Each drive wheel of the robot rides up and down on two posts; design the post. Heights are from the floor plate's top face.

The floor plate is 6 mm thick and has a reamed 9.00 mm hole for the post, open to a screw and washer from below. The next plate's underside is at 210, with a 6.6 mm hole over the post. Between them runs a ball bush for a 12 mm shaft, from 3 to 80 over its full travel.

Above it a coil spring pushes up on a loose seat of 12.1 mm bore, whose top must stay at 141. The seat is dropped on from above and has to come off for service. It pushes with 35 N at rest, and with 220 N when the wheel hits its stop under the whole robot. The post's top then sees 70 N sideways. Some damp reaches it. 240 a year.

Balls run directly on this post, so it is cut from hardened, ground 12 mm shafting and keeps that surface. Only the ends and one groove are turned. Bare carbon shaft steel doesn't stand the damp: it rusts, and the balls and the bush's seals then wear on the pits. So the stock is hardened stainless shafting, X46Cr13. It needs no coating under the balls. The turned ends and groove reach its soft core, which resists rust less: they may stain, but no ball or seal runs there.

The lower end has a 9.03 mm spigot, pressed into the 9.00 hole. It is 5.5 mm long in a 6 mm plate, so the washer below pulls on the plate and draws the shoulder down. Both ends are tapped M6, 16 mm deep.

A clip in a groove holds the seat, because a fixed collar would stop seat and bush from going on. The groove is 10 mm across and 1.3 wide, for a 1.2 mm clip of DIN 6799. Its upper shoulder, at 142.2, takes the thrust: 220 N on 35 mm² is 6 MPa. Bending there is 70 N × 69 mm = 4.8 N·m on 98 mm³, or 49 MPa. A 0.5 mm chamfer at the top leads the bush on.

CAD program (CadQuery, mm):

```python
"""Guide post. z = 0 is the shoulder that stands on the floor plate."""

import cadquery as cq

PITCH = {3: 0.5, 4: 0.7, 5: 0.8, 6: 1.0}
WALL = 3
SKIRT_Z = 25
SKIRT_H = 227
FLOOR_Z = 28
FLOOR_T = 6
FLOOR_TOP = FLOOR_Z + FLOOR_T
PLATE_T = 5
MIDDLE_TOP = SKIRT_Z + SKIRT_H - WALL
MIDDLE_Z = MIDDLE_TOP - PLATE_T
BAY_H = MIDDLE_Z - FLOOR_TOP
END_THREAD, END_DRILL = 16, 20
TRAVEL = 10
BUSH_L = 57
CARRIER_H = BUSH_L
LEAD_IN = 0.5
GUIDE_D = 12  # hardened, ground stainless shafting X46Cr13, left bare for the balls
SPIGOT_D = 9
SPIGOT_L = 5.5
SPIGOT_GRIP = 0.03
BUFFER_T = 3
CARRIER_Z = FLOOR_TOP + BUFFER_T + TRAVEL
SPRING_Z = CARRIER_Z + CARRIER_H + BUFFER_T
SPRING_L = 60
SEAT_H = 8
CLIP_Z, CLIP_GROOVE, CLIP_D, CLIP_T, CLIP_PLAY = SPRING_Z + SPRING_L + SEAT_H, 10, 20, 1.2, 0.1  # DIN 6799; its groove fixes the preload


def turned(profile):
    """A turned piece from its (diameter, z) corners."""
    return (
        cq.Workplane("XZ")
        .polyline([(d / 2, z) for d, z in profile])
        .close()
        .revolve(360, (0, 0, 0), (0, 1, 0))
    )


def blind_thread(d, thread, drill):
    """Tapped hole, down from z = 0, with its tap drill's extra depth and point."""
    core = d - PITCH[d]
    return turned([(0, 0), (d, 0), (d, -thread), (core, -thread), (core, -drill), (0, -drill - 0.3 * core)])


GROOVE_Z = CLIP_Z - FLOOR_TOP - CLIP_PLAY
SPIGOT_PROFILE = [(SPIGOT_D - 0.6, -SPIGOT_L), (SPIGOT_D + SPIGOT_GRIP, 0.6 - SPIGOT_L), (SPIGOT_D + SPIGOT_GRIP, 0), (GUIDE_D, 0)]

post = turned([(0, -SPIGOT_L), *SPIGOT_PROFILE, (GUIDE_D, BAY_H - LEAD_IN), (GUIDE_D - 2 * LEAD_IN, BAY_H), (0, BAY_H)])

groove = (
    cq.Workplane("XY", origin=(0, 0, GROOVE_Z))
    .circle(CLIP_D / 2)
    .circle(CLIP_GROOVE / 2)
    .extrude(CLIP_T + CLIP_PLAY)
)
end_thread = blind_thread(6, END_THREAD, END_DRILL)

result = (
    post.cut(groove)
    .cut(end_thread.translate((0, 0, BAY_H)))
    .cut(end_thread.rotate((0, 0, 0), (1, 0, 0), 180).translate((0, 0, -SPIGOT_L)))
)
```
